The last gear of a truck's steering servo turns the horn with up to 3.92 N m, while the horn pushes sideways with 157 N at mid-spline. Heights are from its lower end: a 15-tooth pinion (module 0.6, 20°, shift +0.35) stands 16.8 mm away from 2.5 to 8 mm and drives it at 41:15, with its own 23.7 mm wheel above from 8 to 11 mm; a 14 × 3.5 mm bearing ring sits in its lower end and an 8 mm bore bearing round it from 11.5 to 15.5 mm; an 8 × 0.8 mm O-ring seals on the shaft from 15.8 to 16.6 mm; and the horn takes a 15-tooth spline, 7.6 mm across, from 18.5 to 23.3 mm, with an M3 screw. A sensor coupler needs a 9 × 9.4 mm pocket up to 6.2 mm, the sensor's 3 mm shaft reaches 7.2 mm, and a 2.5 mm stop pin stands at 9.2 mm radius. It runs greased in a room 26 mm wide, and 10,000 are made a year.

At peak torque the teeth carry 3.92 / 0.0123 = 319 N, which calls for hardened steel. The piece has teeth, a spline and a rectangular blind pocket, and no single cutting process makes all three. Metal injection moulding does, and 10,000 a year can carry the mould.

There are 41 teeth, 25.4 mm over the tips, which leaves about 0.3 mm a side in the room. The 5.6 mm face covers 5.1 mm of the pinion. A 9.2 mm neck gives the upper bearing its shoulder and runs into the gear with a 0.4 mm fillet.

The spline's vees are 0.51 mm deep to their rounded roots. Round the M3 hole that leaves a tube of about 6.6 over 3 mm, with some 73 MPa of shear at peak torque. A 4 mm core, 10.5 mm deep, clears the sensor's shaft and stops short of the thread, so no water path runs through the shaft.

The thread is tapped first, and only the steel below it is case-hardened. The two bearing seats are then ground to 7.99 and 13.99 mm. The grinding of the shaft runs on up to 18.2 mm, because the O-ring rubs there and the upper bearing slides on over it.

The model, in CadQuery:

```python
"""Output gear."""

import math
import cadquery as cq

DRAFT = 1
LEAD_IN, SMALL_EDGE, BORE_EDGE = 0.3, 0.2, 0.15
MESH_4 = 0.6, 15, 41, 0.35, -0.35  # gear 3 to output
PRESSURE_ANGLE, BACKLASH = 20, 0.03
STOP_PIN_D = 2.5
STOP_PIN_R, STOP_PIN_DEPTH = 9.2, 4.5
JOURNAL_D, SHAFT_TOP = 8, 23.3
HUB_D = 17.5
HUB_H = 2
OUTPUT_FACE = 5.6
NECK_D, NECK_R, NECK_TOP = 9.2, 0.4, 11.5
TEETH_TOP = HUB_H + OUTPUT_FACE
SPLINE_TEETH, SPLINE_D, SPLINE_L = 15, 7.6, 4.8  # 15T giant servo spline
VEE_DEPTH, VEE_R = 0.55, 0.1  # right-angled vees, moulded
HORN_THREAD = 3
HORN_THREAD_L = 8
LOWER_BEARING = (7, 14, 3.5)
JOURNAL_FIT = JOURNAL_D - 0.01
SEAT_FIT = LOWER_BEARING[1] - 0.01  # a light press
RECESS_D, RECESS_DEPTH, CORE_D, CORE_DEPTH = 12.8, 3.9, 4, 10.5  # the cored neck clears the potentiometer's shaft
KEY_L, KEY_W, KEY_R, KEY_DEPTH = 9, 9.4, 0.4, 6.2  # pocket for the coupler


def wheel_of(mesh):
    return mesh[0], mesh[2], mesh[4]


def tip_d(module, teeth, shift):
    return module * (teeth + 2 + 2 * shift)


def polar(radius, angle):
    return radius * math.cos(angle), radius * math.sin(angle)


def gear_outline(module, teeth, shift):
    """Involute teeth with round roots; one tooth points to +x."""
    alpha = math.radians(PRESSURE_ANGLE)
    base, tip = module * teeth / 2 * math.cos(alpha), tip_d(module, teeth, shift) / 2
    root, foot = tip - 2.25 * module, tip - 2.02 * module

    def half_tooth(radius):
        roll = math.acos(min(base / radius, 1))
        on_pitch = (math.pi / 2 + 2 * shift * math.tan(alpha) - BACKLASH / module) / teeth
        return on_pitch + math.tan(alpha) - alpha - math.tan(roll) + roll

    radii = [foot + (tip - foot) * k / 5 for k in range(6)]
    step = 2 * math.pi / teeth
    outline = cq.Workplane("XY").moveTo(*polar(foot, -half_tooth(foot)))
    for at in (k * step for k in range(teeth)):
        rising = [polar(r, at - half_tooth(r)) for r in radii]
        falling = [polar(r, at + half_tooth(r)) for r in reversed(radii)]
        outline = (
            outline.spline(rising[1:], includeCurrent=True)
            .threePointArc(polar(tip, at), falling[0])
            .spline(falling[1:], includeCurrent=True)
            .threePointArc(polar(root, at + step / 2), polar(foot, at + step - half_tooth(foot)))
        )
    return outline.close()


spline_z = SHAFT_TOP - SPLINE_L

hub = cq.Workplane("YX", origin=(0, 0, HUB_H)).circle(HUB_D / 2).extrude(HUB_H, taper=DRAFT)
gear = gear_outline(*wheel_of(MESH_4)).extrude(OUTPUT_FACE).translate((0, 0, HUB_H))

# neck, journal and spline blank
shaft = (
    cq.Workplane("XZ")
    .polyline([
        (0, TEETH_TOP),
        (NECK_D / 2, TEETH_TOP),
        (NECK_D / 2, NECK_TOP),
        (JOURNAL_FIT / 2, NECK_TOP),
        (JOURNAL_FIT / 2, spline_z - LEAD_IN),
        (SPLINE_D / 2, spline_z),
        (SPLINE_D / 2, SHAFT_TOP - SMALL_EDGE),
        (SPLINE_D / 2 - SMALL_EDGE, SHAFT_TOP),
        (0, SHAFT_TOP),
    ])
    .close()
    .revolve(360, (0, 0, 0), (0, 1, 0))
)

output = (
    hub.union(gear)
    .union(shaft)
    .edges(cq.selectors.NearestToPointSelector((0, 0, TEETH_TOP)))
    .fillet(NECK_R)
)

vee_profile = cq.Sketch().polygon([(0, 0), (1, -1), (1, 1), (0, 0)]).vertices("<X").fillet(VEE_R)
vee = (
    cq.Workplane("XY", origin=(SPLINE_D / 2 - VEE_DEPTH, 0, spline_z))
    .placeSketch(vee_profile)
    .extrude(SPLINE_L)
)
for k in range(SPLINE_TEETH):
    output = output.cut(vee.rotate((0, 0, 0), (0, 0, 1), k * 360 / SPLINE_TEETH))

output = (
    output.faces(">Z")
    .workplane(origin=(0, 0, 0))
    .cskHole(HORN_THREAD, HORN_THREAD + 2 * BORE_EDGE, 90, depth=HORN_THREAD_L)
    .copyWorkplane(cq.Workplane("XY", origin=(0, 0, TEETH_TOP)))
    .pushPoints([(STOP_PIN_R, 0)])
    .cskHole(STOP_PIN_D, STOP_PIN_D + 2 * BORE_EDGE, 90, depth=STOP_PIN_DEPTH)
)

seat = (
    cq.Workplane("XZ")
    .polyline([
        (0, 0),
        (SEAT_FIT / 2 + LEAD_IN, 0),
        (SEAT_FIT / 2, LEAD_IN),
        (SEAT_FIT / 2, LOWER_BEARING[2]),
        (RECESS_D / 2, LOWER_BEARING[2]),
        (RECESS_D / 2, RECESS_DEPTH),
        (0, RECESS_DEPTH),
    ])
    .close()
    .revolve(360, (0, 0, 0), (0, 1, 0))
)
key = cq.Workplane("XY").rect(KEY_L, KEY_W).extrude(KEY_DEPTH).edges("|Z").fillet(KEY_R)
core = cq.Workplane("XY").circle(CORE_D / 2).extrude(CORE_DEPTH, taper=DRAFT)

result = (
    output.cut(seat)
    .cut(key)
    .edges(cq.selectors.BoxSelector((-KEY_L, -KEY_W, KEY_DEPTH - 0.01), (KEY_L, KEY_W, KEY_DEPTH + 0.01)))
    .fillet(SMALL_EDGE)
    .cut(core)
)
```
